A robot's drive wheel slides onto a 20 mm axle and has to be held there by something that one M8 socket screw, with a 13 mm head, clamps from outside. The axle's tapped end stops 1 mm inside the wheel's flat outer face. The wheel's bore is chamfered to 21 mm, and its keyway reaches 12.8 mm from the axis. Clamping force is about 10 kN, and it must pass into the wheel's face without dishing the part. There is 25 mm of room outside the wheel, screw head included. The wheel runs close to the floor indoors, where it meets dust and some cleaning water. Yearly need: 400.

A plain thick washer does this, turned from 303 stainless bar, which needs no coating near a wet-mopped floor. Its 32 mm diameter reaches 16 mm from the axis, so it covers the 12.8 mm keyway and keeps the key in. The 9 mm bore clears the screw.

Thickness is the real choice, because the cap bridges the gap over the recessed axle. The force acts at about 5.5 mm radius under the head and leaves at about 13.25 mm on the wheel. The ring's section therefore sees 10 000 x 7.75 / 2π = 12.3 N m. At 6 mm thick, with 11.5 mm of width, that is about 180 MPa on average across the ring, which 303 stands; the bore's edge sees more and may settle a little. At 4 mm the average would be about 400 MPa, and the cap would dish. Bore and rim have small chamfers. It is turned, bored, parted off and faced to length.

The part in CadQuery (millimetres):

```python
"""Wheel cap."""

import cadquery as cq

WHEEL_CAP = (9, 32, 6)  # bore, diameter, thickness


def sleeve(bore, outside, length):
    return (
        cq.Workplane("XY")
        .circle(outside / 2)
        .extrude(length)
        .faces("<Z or >Z")
        .edges()
        .chamfer(0.5)
        .cut(cq.Workplane("XY").circle(bore / 2).extrude(length))
        .edges(cq.selectors.RadiusNthSelector(0))
        .edges("%CIRCLE")
        .chamfer(0.3)
    )


result = sleeve(*WHEEL_CAP)
```
